- Part: the front cover on the left side of a battery cart, to the right of the control drawer as you face it. It also carries a rubber bumper.
- Datum: cart centre line, front face, floor.
- The drawer and its moving runners reach 263.5 mm from the centre line and slide out forward. The fixed slides begin 45 mm behind the front face.
- Posts behind the cover have M6 threads at 292 and 550 mm, at heights of 72 and 300 mm. The inner post begins at 280 mm.
- A 3 mm corner cover meets it at 570 mm, turning off by 45 degrees. Its own edge stops 1.5 mm short of that corner.
- The bumper is 300 mm long, centred at 420 mm and 122 mm up. It is held from behind by two M5 screws 150 mm apart, and its lead needs an 8 mm hole between them.
- Frame underside at 322 mm; fittings 25 mm high on the floor.
- 60 a year.

Hands go past this cover's inner edge whenever the drawer is pulled, and the bumper pushes on the sheet beside it. A raw edge there would be sharp and slack, so I fold it back.

The part is 3 mm S235, laser cut, bent once and powder coated. The return stands 270 mm from the centre line, 6.5 mm clear of the runners. It is 40 mm deep and so ends 5 mm before the fixed slides. With a 3 mm inner radius, the bend also stays clear of the post at 280 mm.

The sheet spans 50 to 321 mm in height. Its outer edge is cut back 1.5 mm from the corner, so that it doesn't foul the angled cover.

There are four 6.6 mm holes for the posts, two of 5.5 mm for the bumper and one of 8 mm for the lead.

The part in FreeCAD (millimetres):

```python
"""Left front skirt."""

import math

import FreeCAD as App
import Part
from FreeCAD import Vector

WIDTH = 1500
HEIGHT = 490
CORNER = 180
DECK_T = 8
CHANNEL_H = 160
FRAME_TOP = HEIGHT - DECK_T
FRAME_LOW = FRAME_TOP - CHANNEL_H
END_FACE = WIDTH - 2 * CORNER
CLEARANCE = 50
SKIRT_T = 3
SKIRT_TOP = 321
SKIRT_TRIM = 1.5  # taken off the outer upright edge, as off the corner cover's, so that the two meet at their inner corners
POST_H = FRAME_LOW - CLEARANCE
POST_MID = CLEARANCE + POST_H / 2
SCREW_RISE = 114
SCREW_ZS = POST_MID - SCREW_RISE, POST_MID + SCREW_RISE
EDGE_SCREW = 20
RECESS_SCREW = 292
RECESS, RETURN = 540, 40
BUMPER_Z = 122
BUMPER_FRONT = 420
RAIL_SCREW = 75
LEAD_HOLE = 8
CLEAR = {3: 3.4, 4: 4.5, 5: 5.5, 6: 6.6, 8: 9, 10: 11, 12: 13.5, 16: 17.5}
SIDES = (1, -1)
Y = Vector(0, 1, 0)


def folded(x0, x1, y1, t, r, z):
    """The section of a bent sheet: its outer faces lie on x = x0 and y = 0, r is the inner radius."""
    bend = r + t
    cx, cy = x0 + bend, bend
    slant = math.sqrt(0.5)

    def corner(radius):
        return Vector(cx - radius * slant, cy - radius * slant, z)

    a, b = Vector(x0, y1, z), Vector(x0, cy, z)
    c, d = Vector(cx, 0, z), Vector(x1, 0, z)
    e, f = Vector(x1, t, z), Vector(cx, t, z)
    g, h = Vector(x0 + t, cy, z), Vector(x0 + t, y1, z)
    curves = [
        Part.LineSegment(a, b),
        Part.Arc(b, corner(bend), c),
        Part.LineSegment(c, d),
        Part.LineSegment(d, e),
        Part.LineSegment(e, f),
        Part.Arc(f, corner(r), g),
        Part.LineSegment(g, h),
        Part.LineSegment(h, a),
    ]
    return Part.Face(Part.Wire([curve.toShape() for curve in curves]))


def pierced(d, depth, *spots):
    """Holes along +y through a wall whose face is y = 0, at (x, z)."""
    return [Part.makeCylinder(d / 2, depth, Vector(x, 0, z), Y) for x, z in spots]


def both_rows(*xs):
    return [(x, z) for x in xs for z in SCREW_ZS]


FRONT_SCREWS = both_rows(RECESS_SCREW, END_FACE / 2 - EDGE_SCREW)


def bumper_holes(x):
    screws = pierced(CLEAR[5], SKIRT_T, *[(x + side * RAIL_SCREW, BUMPER_Z) for side in SIDES])
    return screws + pierced(LEAD_HOLE, SKIRT_T, (x, BUMPER_Z))


section = folded(RECESS / 2, END_FACE / 2 - SKIRT_TRIM, RETURN, SKIRT_T, SKIRT_T, CLEARANCE)
skirt = section.extrude(Vector(0, 0, SKIRT_TOP - CLEARANCE))
skirt = skirt.cut(pierced(CLEAR[6], SKIRT_T, *FRONT_SCREWS) + bumper_holes(BUMPER_FRONT))

result = skirt
Part.show(result)
```
